A robot's shoulder turns more than a full circle, so its hard stop has a loose piece between a turning tooth and a fixed track. Design that loose piece. All sizes count from the joint's axis, in the track's floor. The hub has a core of 26.5 mm radius and one tooth, 30° wide, reaching to 32 mm and standing from 0.5 to 10 mm high, with fillets of 1.6 mm radius at its root. At mid-travel the tooth is opposite the track's middle. The track's outer wall has a radius of 41 mm, its ends are 95° to each side, and a lid lies 10.5 mm up. Metal must meet metal at ±230° of the joint. The drive pushes with 216 N m and may leave no mark; a crash brings an estimated 950 N m. Nothing fastens the piece, and it runs nearly dry. 500 robots a year take one each.

The angle settles the width. The tooth reaches the joint's end at 180 − 15 + 95 = 260° less the block's own width, so ±230° asks for a 30° block.

It has to overlap both the tooth and the track's ends. I let it fill the space from 26.8 to 40.7 mm radius, which leaves 0.3 mm to the hub's core and to the outer wall. Its inner part meets the tooth and its outer part the track's end. A height of 10 mm leaves 0.5 mm under the lid, so it slides freely.

Squeezed between two radial faces, the block slides out to the wall. The tooth then bears on about 3.3 × 9.5 mm at 30.4 mm radius: 7,110 N / 31 mm² = 230 MPa. I mill the block from heat-treated 42CrMo4 flat bar, which yields at 750 MPa or more, so the drive leaves no mark. A crash presses with about 1,000 MPa, under the 1.5 × 750 that a contact bears; that is to be tested. All four upright corners have a radius of 1.6 mm, which clears the fillets at the tooth's root.

CAD program (build123d, mm):

```python
"""J1 stop block."""

import math
from types import SimpleNamespace as Sizes
from build123d import *

UP = (0, 0, 1)


def ring(d, count, first=0, x=0):
    return [(x + d / 2 * math.cos(a), d / 2 * math.sin(a)) for a in (math.radians(first + 360 * k / count) for k in range(count))]


J1_GEAR = Sizes(size=32, d=142, ring=24, neck=112, neck_to=37, hub=118, height=44, pilot=116, pilot_h=8, out_pilot=80, flex=82,
                shaft=45, bore=36, shaft_top=30, bearing=58, ring_circle=132, out_circle=100, screw=5, sleeve_circle=54,
                pulley_circle=41, top_oring=120, out_oring=84, sleeve_oring=38, filler=46, filler_at=135, oil=10, rpm=7000, grams=3100)
STOP = Sizes(journal=26, core=26.5, rim=32, guard=34, track=41, tooth=30, block=30, corner=1.6, gap=0.3, end_play=0.5, play=0.1, over_pulley=1, lead_in=0.3, mouth=1, screw=5)
J1_STOP = Sizes(gear=J1_GEAR, at=0, floor=2.5, height=10, hexagon=46, drive=12, finger_wall=2.5, neck=43)  # neck: the diameter of a dish in the hub's top


def sector(r0, r1, middle, angle):
    """A part of a ring."""
    inner, outer = ([ring(2 * r, 1, middle + k * angle / 2)[0] for k in (-1, 0, 1)] for r in (r0, r1))
    with BuildSketch() as outline:
        with BuildLine():
            ThreePointArc(*inner)
            ThreePointArc(*outer)
            Line(inner[0], outer[0])
            Line(inner[2], outer[2])
        make_face()
    return outline.sketch


def stop_block_outline(s):
    with BuildSketch() as outline:
        add(sector(STOP.core + STOP.gap, STOP.track - STOP.gap, s.at, STOP.block))
        fillet(outline.vertices(), STOP.corner)
    return outline.sketch


s = J1_STOP

with BuildPart() as block:
    extrude(stop_block_outline(s), s.height, UP)

result = block.part
```
